The thumb side of a prosthetic hand needs a light skin panel behind the index knuckle, in the look of technical equipment, with the dark frame beneath showing in places. Take x forward from the wrist datum, y toward the thumb and z toward the back of the hand. The skin is a quarter superellipse from its side point to its top point: at x 117 from (41, 0) to (20, 14.5), exponent 3.2; at x 92 from (46, −8) to (18, 18.5), exponent 2.6. The frame lies 1.25 mm under it. The index knuckle is at x 133, and the panel must stay 7 mm behind it. The next panel to the rear starts at about x 80. Those above end at 0.82z − 0.57y = −16 to −17.5. The palm's parting plane is z = −4, its front edge lies 9.7 mm behind the index knuckle, and the seam round the thumb's soft surround rises to about z = −2 on the skin near x 83. It carries only handling. Ten a year.

Nothing loads this panel, so the frame and its neighbours set its size and the rest is appearance. It is printed in PA12 and painted, since a doubly curved skin at ten a year can't pay for a mould.

It is 1.2 mm thick, which leaves 0.05 mm for the bond line and brings its face flush with the skin. The front edge stops 7.5 mm behind the knuckle; under z = −2.5 it steps back to 9.7 mm, in line with the palm's front edge. The upper edge keeps a seam of a millimetre or more to the panels above, so the dark frame draws a line there. The lower edge follows the parting plane, and the rear corner is cut back round the thumb's surround.

A slot 2 mm wide and about 21 mm long goes right through and shows the frame again. Two engraved lines, 0.8 and 0.6 mm wide, divide the surface. They are 0.4 mm deep, so 0.8 mm of wall remains under them.

CAD program (build123d, mm):

```python
"""Side strip. X runs toward the elbow and Y away from the thumb, so both have the opposite sign to the brief's x and y; Z and the origin are the same."""

import math
from bisect import bisect
from functools import cache
from itertools import accumulate
from build123d import *

KNUCKLES = {"index": (-133, -32.5), "middle": (-133.5, -16.5), "ring": (-129, -0.5), "little": (-121, 15.5)}
SEGMENT_W = 12
SWING_AXIS = (-30, -15.5)  # y, z
THUMB_SPREAD = 45
PALM_ROWS = (
    (-130, -40, 1, -20, 13.5, 24.5, -1, -8, -10.5, 3.2, 2.8, 3.6, 3.2),
    (-117, -41, 0, -20, 14.5, 25, -2, -8, -13.5, 3.2, 2.8, 3.4, 3.2),
    (-104, -42, -3, -19, 16.5, 25.5, -3, -12, -18.5, 3.0, 2.5, 3.0, 3.0),
    (-92, -46, -8, -18, 18.5, 25.5, -4, -24, -27, 2.6, 2.3, 2.5, 2.4),
    (-78, -47.5, -6, -17, 20, 26, -4, -24, -29, 2.4, 2.1, 2.3, 2.1),
    (-62, -46.5, -5, -15, 21, 26, -4, -22, -29, 2.4, 2.0, 2.4, 2.0),
    (-47, -41.5, -4, -11, 22, 26, -4, -18, -27, 2.4, 2.0, 2.5, 2.1),
    (-34, -33.5, -1, -5, 24, 25.5, -2, -10, -23.5, 2.2, 2.0, 2.4, 2.1),
    (-20, -28, 1, 0, 25, 25.5, 0, -3, -21, 2.0, 2.0, 2.3, 2.1),
    (0, -24, 2, 2, 22.5, 25, 1, 1, -20, 1.9, 2.0, 2.2, 2.1))
THENAR_AT, THENAR_R, THENAR_H = (-100.5, -32, -18.5), 10, 2.3
PANEL_T = 1.2
PARTING = -4
GROOVE_W, GROOVE_DEPTH = 0.6, 0.4
LIP_AHEAD = 9.7
HOOD_AHEAD = 7.5
CUFF_X = -9
CUFF_NORMAL = (1, -0.12, 0.07)
PANEL_LEAN = 55
SIDE_STRIP = ((-132, -17.2), (-112, -17.3, 6), (-82, -19.2, 1.5), (-80.5, -26.5, 1), (-96, -28.8, 6), (-112, -33), (-132, -33))
STRIP_LINES = (((-99.7, -17), (-97.5, -24), (-97.3, -30)), ((-128, -22.3), (-110, -25.2), (-97.4, -27.3)))
STRIP_SLOT = ((-123.5, -19.9), (-104.8, -22))
MOUND_SEAM = ((-101.5, 3), (-99.5, 14), (-83, 22), (-62, 22), (-47, 18), (-39.5, 5), (-42.5, -11), (-50, -17), (-70, -18), (-85, -16.5), (-98, -9))


def blend(rows, t):
    """The row at t (0 to 1) on curves that pass through the given rows and never overshoot them."""
    steps = [math.hypot(b[0] - a[0], max(abs(v - u) for u, v in zip(a[1:9], b[1:9])) / 2) for a, b in zip(rows, rows[1:])]
    rates = [[(v - u) / h for u, v in zip(a, b)] for a, b, h in zip(rows, rows[1:], steps)]
    slopes = [rates[0], *([2 * p * q / (p + q) if p * q > 0 else 0 for p, q in zip(a, b)] for a, b in zip(rates, rates[1:])), rates[-1]]
    s, k = t * sum(steps), 0
    while k < len(steps) - 1 and s > steps[k]:
        s, k = s - steps[k], k + 1
    f, h = s / steps[k], steps[k]
    return [(1 + 2 * f) * (1 - f) ** 2 * a + f * (1 - f) ** 2 * h * p + f * f * (3 - 2 * f) * b + f * f * (f - 1) * h * q
            for a, b, p, q in zip(rows[k], rows[k + 1], slopes[k], slopes[k + 1])]


def ring(row, count):
    """Evenly spaced points round one section. A row is x; y and z of its -y, top, +y and bottom extremes; and how full its four quarters are (2: an ellipse)."""
    x, y0, z_left, y_top, z1, y1, z_right, y_low, z0, *full = row
    quarters = [(y_low, z_right, y1, z0, full[2], 1), (y_top, z_right, y1, z1, full[1], 0), (y_top, z_left, y0, z1, full[0], 1), (y_low, z_left, y0, z0, full[3], 0)]
    fine = []
    for y, z, wide, high, n, backward in quarters:
        for k in range(60):
            t = math.pi / 2 * ((60 - k) if backward else k) / 60
            r = (abs(math.cos(t)) ** n + abs(math.sin(t)) ** n) ** (-1 / n)
            fine.append((y + (wide - y) * r * math.cos(t), z + (high - z) * r * math.sin(t)))
    fine.append(fine[0])
    run = [0, *accumulate(math.dist(a, b) for a, b in zip(fine, fine[1:]))]
    spots = [(bisect(run, s := run[-1] * k / count) - 1, s) for k in range(count)]
    return [Vector(x, *(a + (b - a) * (s - run[i]) / (run[i + 1] - run[i]) for a, b in zip(fine[i], fine[i + 1]))) for i, s in spots]


@cache
def net(rows, inset=0.0, count=24, steps=14, relief=None):
    """Rings of points on a body, lying inset under its skin; relief(point) raises the skin."""
    rings = [ring(blend(rows, k / (steps - 1)), count) for k in range(steps)]
    out = []
    for k, points in enumerate(rings):
        before, after, moved = rings[max(k - 1, 0)], rings[min(k + 1, steps - 1)], []
        for i, p in enumerate(points):
            way = points[(i + 1) % count] - points[i - 1]
            across, along = Vector(0, way.Z, -way.Y).normalized(), after[i] - before[i]
            depth = (inset - (relief(p) if relief else 0)) * min(math.hypot(1, along.dot(across) / along.X), 1.8)
            moved.append(p - across * depth)
        out.append(moved)
    return out


@cache
def body(rows, inset=0.0, count=24, steps=14, relief=None):
    """The smooth solid along X through the rows."""
    return Solid.make_loft([Wire([Edge.make_spline(points, periodic=True, parameters=list(range(count + 1)))]) for points in net(rows, inset, count, steps, relief)])


def outline(points, r=0.0):
    """A polygon with rounded corners; a third number gives a corner its own radius."""
    corners = []
    for k, p in enumerate(points):
        here = Vector(*p[:2])
        back, on = (Vector(*points[j % len(points)][:2]) - here for j in (k - 1, k + 1))
        half = math.radians(back.get_angle(on)) / 2
        cut = min((p[2] if len(p) > 2 else r) / math.tan(half), 0.48 * back.length, 0.48 * on.length)
        inward = (back.normalized() + on.normalized()) * (cut * (1 - math.sin(half)) * math.tan(half) / math.sin(2 * half)) if cut > 0.05 else None
        corners.append([here + back.normalized() * cut, here + inward, here + on.normalized() * cut] if inward is not None else [here])
    edges = []
    for corner, following in zip(corners, corners[1:] + corners[:1]):
        if len(corner) == 3:
            edges.append(Edge.make_three_point_arc(*corner))
        edges.append(Edge.make_line(corner[-1], following[0]))
    face = Face(Wire(edges))
    return face if face.normal_at().Z > 0 else -face


def belt(circles):
    """The outline that a belt takes round circles (x, y, r), anticlockwise; a negative r is a hollow."""
    normals = []
    for a, b in zip(circles, circles[1:] + circles[:1]):
        way = Vector(b[0] - a[0], b[1] - a[1])
        normals.append(math.atan2(way.Y, way.X) - math.acos((a[2] - b[2]) / way.length))
    point = lambda c, angle: Vector(c[0] + c[2] * math.cos(angle), c[1] + c[2] * math.sin(angle))
    edges = []
    for k, c in enumerate(circles):
        sweep = (normals[k] - normals[k - 1]) % math.tau - math.tau * (c[2] < 0)
        if c[2]:
            edges.append(Edge.make_three_point_arc(*(point(c, normals[k - 1] + sweep * f) for f in (0, 0.5, 1))))
        edges.append(Edge.make_line(point(c, normals[k]), point(circles[(k + 1) % len(circles)], normals[k])))
    return Face(Wire(edges))


def obround(a, b, width):
    return belt(((*a, width / 2), (*b, width / 2)))


def beside(points, gap, closed=True):
    """The polygon or line that runs gap to the right of the given one."""
    out, count = [], len(points)
    for k, p in enumerate(points):
        pairs = [(points[k - 1], p)] * (closed or k > 0) + [(p, points[(k + 1) % count])] * (closed or k < count - 1)
        normals = [Vector(b[1] - a[1], a[0] - b[0]).normalized() for a, b in pairs]
        move = (normals[0] + normals[-1]) * (gap / (1 + normals[0].dot(normals[-1])))
        out.append((p[0] + move.X, p[1] + move.Y, *p[2:]))
    return out


def ribbon(line, width, r=20):
    """A band along a line."""
    sides = [beside(line, way * width / 2, closed=False) for way in (1, -1)]
    return outline([(*p, 0 if k in (0, len(line) - 1) else r) for side in (sides[0], sides[1][::-1]) for k, p in enumerate(side)])


def disc(x, y, d):
    return Face(Wire.make_circle(d / 2, Plane((x, y, 0))))


def prism(face, plane, near, far):
    """An outline, drawn on a plane, from one height above it to another."""
    return Solid.extrude(plane.offset(near).location * face, plane.z_dir * (far - near))


def block(x0, x1, y0, y1, z0, z1):
    return Solid.make_box(x1 - x0, y1 - y0, z1 - z0, Plane((x0, y0, z0)))


def turn(point, degrees, about=(0, 0)):
    """A plane point turned anticlockwise."""
    c, s, u, v = math.cos(math.radians(degrees)), math.sin(math.radians(degrees)), point[0] - about[0], point[1] - about[1]
    return about[0] + u * c - v * s, about[1] + u * s + v * c


CARRIER = Pos(0, *SWING_AXIS) * Rot(90 + THUMB_SPREAD, 0, 0)  # in the hand
FLANK = Plane((0, 0, 0), x_dir=(1, 0, 0), z_dir=(0, *turn((0, 1), PANEL_LEAN)))
CUFF = Plane((CUFF_X, 0, 0), z_dir=CUFF_NORMAL)
ALONG_THUMB = Plane(CARRIER)


def thenar(point):
    """The swell at the thumb's root."""
    return THENAR_H * math.exp(-((point - Vector(*THENAR_AT)).length / THENAR_R) ** 2)


def palm(inset):
    return body(PALM_ROWS, inset, 32, 16, thenar)


def front_edge(ahead):
    """The stepped line (x, y) that keeps so far behind each knuckle, from the thumb's side on."""
    (_, _), (x1, y1), (x2, y2), (x3, y3) = KNUCKLES.values()
    x0, half = KNUCKLES["index"][0] + ahead, SEGMENT_W / 2 + 0.3
    return [(x0, -55), (x0, y1 + half - 3), (x2 + ahead, y2 - half), (x2 + ahead, y2 + half - 3.5), (x3 + ahead, y3 - half), (x3 + ahead, 35)]


def before(ahead, z0=-40, z1=40):
    return prism(outline([*front_edge(ahead), (-140, 35), (-140, -55)], 2), Plane.XY, z0, z1)


def past_cuff(ahead=0.0):
    return prism(disc(0, 0, 90), CUFF, -ahead, 30)


def flank(points, r=12):
    return prism(outline(points, r), FLANK, 8, 60)


def round_thumb(points, r=14):
    return prism(outline(points, r), ALONG_THUMB, -22, 30) - block(-140, 0, -16, 40, -10, 40)


points = SIDE_STRIP
top = 0.0
through = [obround(*STRIP_SLOT, 2)]
engraved = [ribbon(line, GROOVE_W + 0.2 * (k == 0)) for k, line in enumerate(STRIP_LINES)]
depth = GROOVE_DEPTH

with BuildPart() as part:
    add(flank(points))
    add([before(HOOD_AHEAD), before(LIP_AHEAD, -40, PARTING + 1.5), past_cuff(3.1), block(-140, 10, -60, 40, -40, PARTING), round_thumb(MOUND_SEAM), *(prism(face, FLANK, 8, 60) for face in through)], mode=Mode.SUBTRACT)
    add(palm(top), mode=Mode.INTERSECT)
    add(palm(PANEL_T), mode=Mode.SUBTRACT)
    for face in engraved:
        add(prism(face, FLANK, 8, 60) - palm(depth), mode=Mode.SUBTRACT)

result = part.part
```
